One person lifts the tail of a tracked robot by this grip, pulling straight up with as much as 400 N, often in gloves and in the rain. It stands on a steel face that slopes 51° to the ground and has two 9 mm holes, 280 mm apart; M8 screws come through them from behind and reach 10.4 mm beyond the face. A thermometer tag, 16 mm wide and made for 5/8 inch (15.875 mm) round bar, clips onto the grip, and the yearly need is 100.

The tag fixes the bar at 15.875 mm, so the question is whether that is strong enough. Taken as a beam on two supports, the grip sees 400 × 280 / 4 = 28 N m, and with a section modulus of 393 mm³ that is 71 MPa. Plain S235 bar will do.

One length is bent twice into a bow, with no welds. The bends have a 32 mm centre-line radius, twice the bar's thickness, and leave 216 mm straight for a hand beside the tag. The bar's axis stands 47 mm off the face, which gives gloved fingers 39 mm.

Both ends are cut square and tapped M8, 13 mm deep, so that the screws don't bottom. Nearly 4 mm of steel remains round the thread. Powder coating keeps off rust.

The model, in CadQuery:

```python
"""Handle."""

import cadquery as cq

PITCH = {2: 0.4, 3: 0.5, 4: 0.7, 5: 0.8, 6: 1, 8: 1.25, 12: 1.75, 25: 1.5}  # ISO 261 threads
HANDLE_W = 280
HANDLE_H = 47
HANDLE_R = 32
HANDLE_D = 15.875


def holes(plane, spots, diameter, depth):
    """Holes from a plane down into the piece."""
    return cq.Workplane(plane).pushPoints(spots).circle(diameter / 2).extrude(-depth)


def tapped(plane, spots, size, depth):
    """Blind threads, with the tap drill's hole beyond them."""
    drill = round(size - PITCH[size], 1)
    return holes(plane, spots, size, depth).union(
        holes(plane, spots, drill, depth + 2.5 * PITCH[size])
    )


def under(z):
    return cq.Plane((0, 0, z), (1, 0, 0), (0, 0, -1))


path = (
    cq.Workplane("XZ")
    .moveTo(-HANDLE_W / 2, 0)
    .lineTo(-HANDLE_W / 2, HANDLE_H - HANDLE_R)
    .tangentArcPoint((-HANDLE_W / 2 + HANDLE_R, HANDLE_H), relative=False)
    .lineTo(HANDLE_W / 2 - HANDLE_R, HANDLE_H)
    .tangentArcPoint((HANDLE_W / 2, HANDLE_H - HANDLE_R), relative=False)
    .lineTo(HANDLE_W / 2, 0)
    .wire()
)

handle = (
    cq.Workplane("XY")
    .center(-HANDLE_W / 2, 0)
    .circle(HANDLE_D / 2)
    .sweep(path)
    .cut(tapped(under(0), [(-HANDLE_W / 2, 0), (HANDLE_W / 2, 0)], 8, 13))
)

result = handle
```
